Each rotor of a waste screen needs a shaft end that carries it in its bearing and takes the chain drive. Positions count outward from the bearing's inner face. Two plates in the rotor, 25.4 mm thick and bored 89.2 mm, are centred at -46 and -163 mm. The side wall has a 94 mm hole from -21 to -11 mm. The bearing's 80 mm ring and sleeve reach from 0 to 132 mm, with the rolling elements centred at 66 mm. The sprocket's hub, bored 70 mm, follows to 223.5 mm, with a 20 x 12 x 80 key. Chains pull at 165 and 215 mm, with up to 8.2 kN in one, and a jam can put 830 Nm through the key. Bearing and hub must both be held endways. It turns at 63 rpm, 16 hours a day; make 360 a year.

Worst bending comes from the outer chain: 8.2 kN x 149 mm at the bearing's centre gives 1.22 kNm, or 24 MPa in the 80 mm journal. C45 carries that easily. It is welded into the rotor, so it needs care with heat.

The shaft steps down outward, 88.9, 80 and 70 mm, so bearing and hub go on from the end. The journal is 0.02 mm over 80 mm, so the bearing is pressed on; the hub slides. The 88.9 mm part enters both plates and passes the wall with 2.5 mm to spare, and its shoulder stops the bearing.

One M16 thread in the end holds everything. A bolt and washer there press hub and bearing against the shoulder. For this the journal and the hub seat each end 1.5 mm short of the part they carry.

The steps are turned and the seats ground, with 1.2 mm radii at the shoulders and 1.5 mm chamfers. The keyway is milled 7.5 mm deep and closed at both ends.

The model, in CadQuery:

```python
"""Chain stub. Its axis is z, counted outward from the middle of the rotor; the bearing's inner face is at z = 654."""

import cadquery as cq

TOOTH_W = 17.5
ROW_PITCH = 50
HUB_X, SPROCKET_X, SPROCKET_L = 786, 810, ROW_PITCH + TOOTH_W  # where the hub and the teeth begin; length over the two rows
SPROCKET_END = SPROCKET_X + SPROCKET_L
COLLAR_D = 88.9
JOURNAL_D = 80
SEAT_D = 70
JOURNAL_FIT, SEAT_FIT = 0.02, -0.03  # m6 in the bearing, a slip fit in the sprocket's hub
STUB_X = 475
JOURNAL_X = 654
SHAFT_CHAMFER, SHOULDER_R = 1.5, 1.2
SPROCKET_KEY = (20, 12, 80, 7.5, 4.9)
END_BOLT_D = 16
END_TAP = 36
END_DRILL = (14, 45)
STEP_SHORT = 1.5
KEY_X = (HUB_X + SPROCKET_END - STEP_SHORT) / 2
CHAIN_STEPS = [(COLLAR_D, JOURNAL_X), (JOURNAL_D + JOURNAL_FIT, HUB_X - STEP_SHORT), (SEAT_D + SEAT_FIT, SPROCKET_END - STEP_SHORT)]
CHAIN_KEYS = [(SPROCKET_KEY, SEAT_D, KEY_X)]
steps = CHAIN_STEPS
keys = CHAIN_KEYS


def on_rings(rings):
    """Edge filter for circles given as (diameter, z)."""
    return lambda e: any(
        abs(2 * e.radius() - d) < 0.01 and abs(e.Center().z - z) < 0.01 for d, z in rings
    )


shaft = cq.Workplane("XY")
for diameter, end in steps:
    shaft = shaft.union(
        cq.Workplane("XY", origin=(0, 0, STUB_X)).circle(diameter / 2).extrude(end - STUB_X)
    )

shoulders = [(diameter, start) for (_, start), (diameter, _) in zip(steps, steps[1:])]
shaft = shaft.edges("%CIRCLE").filter(on_rings(shoulders)).fillet(SHOULDER_R)
shaft = shaft.edges("%CIRCLE").filter(on_rings(steps[1:])).chamfer(SHAFT_CHAMFER)

for (width, _, length, depth, _), diameter, middle in keys:
    shaft = shaft.cut(
        cq.Workplane("YZ", origin=(diameter / 2, 0, middle))
        .slot2D(length, width, 90)
        .extrude(-depth)
    )

shaft = (
    shaft.faces(">Z").workplane(origin=(0, 0, steps[-1][1]))
    .hole(END_BOLT_D, END_TAP)  # tapped M16
    .faces(">Z").workplane(origin=(0, 0, steps[-1][1]))
    .hole(*END_DRILL)
)

result = shaft
```
